Above a drone's spinning spray disc, a guard must keep droplets from being thrown or sucked back onto the nozzle body. It goes on by hand from below, without tools, and stays on in flight. Heights count from the body's lower end face. The body there is a 50 mm neck with a 49 mm groove from 3 to 6 mm up; above 6 mm it widens to 54 mm. The disc is 80 mm across and turns at 15,000 rpm, and the tops of its rim vanes are 9.5 mm below the face. Keep within 84 mm diameter, so that the spray leaves freely. It lives in pesticide; 6,000 are needed a year.

Polypropylene stands up to pesticides and bends enough to snap on, so the guard is one round moulding without screws.

A bead inside its collar, 49.1 mm across, drops into the groove. Without a slit, passing the 50 mm neck stretches it by 0.9 / 49.1 = 1.8%, which polypropylene takes easily. A hand does not manage that, though. At a stiffness of about 1,000 MPa, the bead's section of 2.2 x 2.9 = 6.4 mm2 pulls with 0.018 x 1,000 x 6.4 = 115 N round the ring, and so squeezes the neck with 2 x 3.14 x 115 = 720 N. With a friction of 0.3, sliding alone takes about 220 N, and the square top edge, which has no lead-in, takes more to start, where about 100 N is the most to ask of a hand. The guard therefore has a 1 mm slit at one place, right through collar, cone and rim. Pulled apart there by 5 mm, it bends instead of stretching, and its bore grows by at least 2 x 5 / (3 x 3.14) = 1.06 mm, enough to pass the neck. The whole section, with a second moment of 1,080 mm4 at a mean radius of 31.5 mm, takes 5 x 1,000 x 1,080 / (3 x 3.14 x 31.5^3) = 18 N for that. The bead's flat underside still holds its 8 g in the groove. The slit leaves 1 x 15 = 15 mm2 of the guard's 3,060 mm2 open to droplets, or 0.5%. The collar's top ends under the body's shoulder, which stops it from going on too far.

From the collar a cone about 2 mm thick spreads to 80 mm, the disc's own diameter, and ends in a short upright rim 8 mm below the face. That leaves 1.5 mm above the turning vanes: close enough to cover them, with the spray's way outward left open. The cone also lets liquid run off to the rim instead of standing on top.

The part in FreeCAD (millimetres):

```python
"""Nozzle guard."""

import FreeCAD as App
import Part
from FreeCAD import Vector

CAN_NECK = 50
DISC_D = 80
SLIT = 1  # here the ring is spread by hand to pass the neck


def lathed(*profile):
    """The (r, z) profile revolved about z."""
    points = [Vector(r, 0, z) for r, z in profile]
    section = Part.Face(Part.makePolygon(points + points[:1]))
    return section.revolve(Vector(0, 0, 0), Vector(0, 0, 1), 360)


guard = lathed(
    (CAN_NECK / 2 - 0.45, 6),
    (CAN_NECK / 2 + 1.7, 6),
    (CAN_NECK / 2 + 2.2, 0.5),
    (DISC_D / 2 - 0.1, -5),
    (DISC_D / 2, -8),
    (DISC_D / 2 - 2, -8),
    (DISC_D / 2 - 2.1, -6.4),
    (CAN_NECK / 2 + 1.5, -1.5),
    (CAN_NECK / 2 + 0.1, 1),
    (CAN_NECK / 2 + 0.05, 3.1),
    (CAN_NECK / 2 - 0.4, 3.1),
)
# through one side only
guard = guard.cut(Part.makeBox(DISC_D, SLIT, 20, Vector(0, -SLIT / 2, -10)))

result = guard
Part.show(result)
```
